- Job: keeps a thermometer dry inside an oil-filled transformer tank, so that it can be changed without draining.
- Datum: top face of the steel cover. The cover is 8 mm thick, with an 18.5 mm hole; the pocket must join it oil-tight.
- Thermometer: stem 11 mm thick, tip 90 mm below the datum. Its nut, or a blind cap, is bored 21 mm deep, with an M27 x 2 female thread from 3 to 17 mm.
- Nut and cap seal on a flat ring, 26 mm inside and 32 mm outside, 2 mm thick.
- The earthed core lies 131 mm below the datum; stay clear of it.
- Oil up to 105 °C and 0.35 bar outside the pocket; rain above the cover.
- 400 a year.

The stem needs a closed tube that reaches the hot oil under the cover. I turn it in one piece from S235 bar, which welds to the cover and leaves no joint below the oil.

The tube is 18 mm outside and 12 mm inside, a 3 mm wall, far more than 0.35 bar needs. The bore ends 94 mm below the cover's top, 4 mm past the thermometer's tip. The floor is 6 mm thick, so the centre hole for the tailstock, 2.5 mm deep, still leaves 3.5 mm of steel. For that, the twist drill must stop with its point 94 mm down, and a flat-ended drill then squares the floor. Taken to full width at 94 mm, the twist drill's 3.6 mm point would break into the centre hole and let the oil in. The end stays 31 mm above the core.

A collar 32 mm across and 10 mm high rests on the cover. It takes the weld at its foot and the sealing ring on top. Above it the M27 thread runs out into a 3 mm groove, so that the nut can reach the seal. The rim is chamfered inside and out to lead in the stem and the nut.

The model, in build123d:

```python
"""Thermometer pocket."""

import math
from build123d import *

RUN_OUT, RELIEF_PITCHES = 3, 1.5  # a thread ends this far before a shoulder; its groove is so many pitches under size
CENTRE_HOLE = 2.5  # depth of the cone for the tailstock
POCKET_D, POCKET_BORE, POCKET_DEPTH, POCKET_COLLAR, POCKET_COLLAR_H, POCKET_THREAD, POCKET_H = 18, 12, 100, 32, 10, 27, 26
POCKET_FLOOR = 6 - POCKET_DEPTH


def outline(points, plane=Plane.XY):
    """A closed sketch through (u, v) points; a third number rounds that corner."""
    with BuildSketch(plane) as s:
        Polygon(*[p[:2] for p in points], align=None)
        for u, v, radius in (p for p in points if len(p) == 3):
            fillet(s.vertices().sort_by_distance((u, v, 0))[0], radius)
    return s.sketch


def half_section(points):
    """The (radius, z) outline of a round piece."""
    return outline(points, Plane.XZ)


def thread_relief(d, pitch, z):
    """The section of the groove that an outside thread runs out into, from z upward."""
    floor = (d - RELIEF_PITCHES * pitch) / 2
    return half_section([(floor, z), (d / 2, z), (d / 2, z + RUN_OUT), (floor, z + RUN_OUT)])


with BuildPart() as p:
    revolve(half_section([(0, CENTRE_HOLE - POCKET_DEPTH), (CENTRE_HOLE * math.tan(math.radians(30)), -POCKET_DEPTH),
                          (POCKET_D / 2, -POCKET_DEPTH, 2), (POCKET_D / 2, 0), (POCKET_COLLAR / 2, 0),
                          (POCKET_COLLAR / 2, POCKET_COLLAR_H), (POCKET_THREAD / 2, POCKET_COLLAR_H), (POCKET_THREAD / 2, POCKET_H),
                          (POCKET_BORE / 2, POCKET_H), (POCKET_BORE / 2, POCKET_FLOOR), (0, POCKET_FLOOR)]), Axis.Z)
    chamfer(p.edges().filter_by(GeomType.CIRCLE).group_by(Axis.Z)[-1], 1)
    revolve(thread_relief(POCKET_THREAD, 2, POCKET_COLLAR_H), Axis.Z, mode=Mode.SUBTRACT)

result = p.part
```
